- Rigid back for the soft scrubbing strip under a pool cleaner.
- Datum: floor at the machine's middle; x travel, y across, z up, mm.
- An arm at each end offers a flat pad at y ±165.4 and two 3.5 mm tapping screws along y, at x ±9, z 12.5.
- The strip has a flat back 10 wide, from z 11.5 to 14. Two rows of fins, 1.4 thick at x ±2.2, hang from it to the floor. Worn strips must be replaceable.
- The arms swing it 10 degrees each way about an axis at z 62, some four times a second.
- Drain flaps above hang down to z 18.5, and it must pass under them at full swing. The foot of the chassis' sprue, 5 thick at x 24, y 0, hangs lower, to z 17, and the swing must stop short of it.
- The fins push back with only a few newtons, spread along the length.
- Permanently wet; 20,000 a year.

Everything this part has to do is the same at every station along y, so I make it as a rigid PVC profile and saw it to 330.8 mm. Even the screw holes fit that plan: two 2.8 mm bores run the whole length, and the arms' screws cut their thread in the ends. No drilling is left.

A T-slot, 10.4 mm wide with a 6.6 mm neck, holds the strip's back and lets both rows of fins through. A new strip slides in from the end once an arm is off.

The section is 26 mm wide, which leaves 2.4 mm between slot and screw bore. It is 7 mm high in the middle and lower toward its edges, because the edges rise as it swings. At 10 degrees the highest corner comes to z 18.0, half a millimetre under the drain flaps. That is close, so the profile's upper corners need a tolerance on the drawing. So does its width: at full swing its side reaches x 21.1 at z 17, and the sprue's foot begins at x 21.6, again half a millimetre away.

The part in build123d (millimetres):

```python
"""Brush carrier."""

import math
from build123d import *

PILOT = 2.8
ARM_Y = 167.4
BRUSH_Z = 12.5
BRUSH_SCREW_X = 9
BRUSH_Y, BRUSH_W, STRIP_W, STRIP_Z = ARM_Y - 2, 26, 10, (11.5, 14)  # the carrier's half length and width, and the back of the strip in it
FIN_X = 2.2
FIN_T = 1.4


def tan(degrees):
    return math.tan(math.radians(degrees))


def spot(axis, u, v, w):
    """The point that lies at w along the axis; u, v are the other two coordinates in their natural order."""
    return Vector({"x": (w, u, v), "y": (u, w, v), "z": (u, v, w)}[axis])


def both(u, v):
    return [(u, v), (-u, v)]


def mirrored(half):
    """Corners with u >= 0, completed by their mirror image."""
    return [*half, *((-p[0], *p[1:]) for p in half[::-1] if p[0])]


def outline(corners, place, grow=0.0):
    """A closed wire through corners (u, v, radius), moved outward by grow; place turns u, v into a point."""
    points, count = [Vector(*c[:2]) for c in corners], len(corners)
    hand = math.copysign(1, sum(points[k - 1].cross(points[k]).Z for k in range(count)))
    ways = [(points[(k + 1) % count] - points[k]).normalized() for k in range(count)]
    turns = [math.atan2(ways[k - 1].cross(ways[k]).Z, ways[k - 1].dot(ways[k])) for k in range(count)]
    out = [Vector(w.Y, -w.X) * hand for w in ways]
    points = [p + (out[k - 1] + out[k]) * (grow / (1 + math.cos(turns[k]))) for k, p in enumerate(points)]
    radii = [max(c[2] + grow * math.copysign(1, t * hand), 0.4) if len(c) > 2 and c[2] else 0 for c, t in zip(corners, turns)]
    backs = [r * math.tan(abs(t) / 2) for r, t in zip(radii, turns)]
    need = [(backs[k] + backs[(k + 1) % count]) / (points[(k + 1) % count] - points[k]).length for k in range(count)]
    backs = [b if max(need[k - 1], need[k]) < 1 + 1e-6 else 0.97 * b / max(need[k - 1], need[k]) for k, b in enumerate(backs)]
    at, edges = lambda p: place(p.X, p.Y), []
    for k, p in enumerate(points):
        start, end, following = p - ways[k - 1] * backs[k], p + ways[k] * backs[k], points[(k + 1) % count] - ways[k] * backs[(k + 1) % count]
        if backs[k]:
            edges.append(Edge.make_three_point_arc(at(start), at(p + (ways[k] - ways[k - 1]).normalized() * backs[k] * math.tan(abs(turns[k]) / 4)), at(end)))
        if (following - end).length > 1e-4:
            edges.append(Edge.make_line(at(end), at(following)))
    return Wire(edges)


def lofted(axis, levels, ruled=True):
    """A solid through levels (place along the axis, corners, grow)."""
    return Solid.make_loft([outline(corners, lambda u, v: spot(axis, u, v, w), grow) for w, corners, grow in levels], ruled)


def prism(axis, corners, start, end, draft=0, grow=0.0):
    """An extrusion from start to end that narrows by the draft."""
    if draft:
        return lofted(axis, [(start, corners, grow), (end, corners, grow - abs(end - start) * tan(draft))])
    return Solid.extrude(Face(outline(corners, lambda u, v: spot(axis, u, v, start), grow)), spot(axis, 0, 0, end - start))


def peg(axis, at, d, start, end, draft=0):
    """A round boss or hole, d across at start, that narrows by the draft."""
    base, length = Plane(spot(axis, *at, start), z_dir=spot(axis, 0, 0, end - start)), abs(end - start)
    return Solid.make_cone(d / 2, d / 2 - length * tan(draft), length, base) if draft else Solid.make_cylinder(d / 2, length, base)


def carrier_section():
    """Low at the edges, to clear the chassis as it swings, with a T-slot for the strip."""
    (low, high), r, slot, neck = STRIP_Z, BRUSH_W / 2, STRIP_W / 2 + 0.2, FIN_X + FIN_T / 2 + 0.4
    return mirrored([(slot, high + 0.2), (slot, low), (neck, low), (neck, BRUSH_Z - 3), (r - 1, BRUSH_Z - 3), (r, BRUSH_Z - 2), (r, BRUSH_Z + 1.8), (r - 1.5, BRUSH_Z + 2.8), (4, BRUSH_Z + 4)])


with BuildPart() as carrier:
    add(prism("y", carrier_section(), -BRUSH_Y, BRUSH_Y))
    add([peg("y", at, PILOT, -BRUSH_Y, BRUSH_Y) for at in both(BRUSH_SCREW_X, BRUSH_Z)], mode=Mode.SUBTRACT)

result = carrier.part
```
